The end of a raised operator's stand is closed by a bent tube hoop. Below its handrail it needs two level bars, so that nobody slips through.

- Joins two upright tubes, 42.4 mm outside, with their axes 525 mm apart
- The bars sit 272 and 674 mm above the foot plates; the handrail's axis is at 1,077 mm
- No free gap over 500 mm, to ISO 14122-3
- A person may lean or step on a bar: 500 N at its middle
- Hands slide along it, so no sharp ends
- Indoors, in a welding hall
- Eight a year in all

Using the uprights' own tube, 42.4 × 3.2 mm in S235, means one stock size for the railing. It is strong enough: 500 N at the middle of 525 mm gives 66 N m and 18 MPa. With this diameter the free gaps between the bars are 360 mm.

The ends have to fit round tubes. Each is coped with a 43 mm hole saw on the upright's axis, so the weld runs round a close joint and no open end is left. The model shows the cope at 42.5 mm, which isn't a stock size of saw; at 43 mm the gap to the upright is 0.3 mm, and the weld bridges it. The tube is first sawn to 509 mm, 8 mm short of each axis. The cope then leaves blunt tips, not thin points that would burn away in welding.

Both ends are coped in the same direction, since the uprights are parallel. Eight bars a year don't justify a special tool, and a jig for the saw is enough.

The model, in FreeCAD:

```python
"""Gate rail."""

import FreeCAD as App
import Part
from FreeCAD import Vector

RAIL_D = 42.4
RAIL_WALL = 3.2
GATE_W = 525

length = GATE_W

start, end = 8, length - 8
X = Vector(1, 0, 0)
outside = Part.makeCylinder(RAIL_D / 2, end - start, Vector(start, 0, 0), X)
bore = Part.makeCylinder(RAIL_D / 2 - RAIL_WALL, end - start, Vector(start, 0, 0), X)
tube = outside.cut(bore)

# Each cutter's seam faces away from the rail, so each coped end is one face
end_cutter = Part.makeCylinder((RAIL_D + 0.1) / 2, RAIL_D + 2, Vector(length, 0, -RAIL_D / 2 - 1))
start_cutter = end_cutter.rotated(Vector(length / 2, 0, 0), Vector(0, 0, 1), 180)
tube = tube.cut(start_cutter).cut(end_cutter)

result = tube
Part.show(result)
```
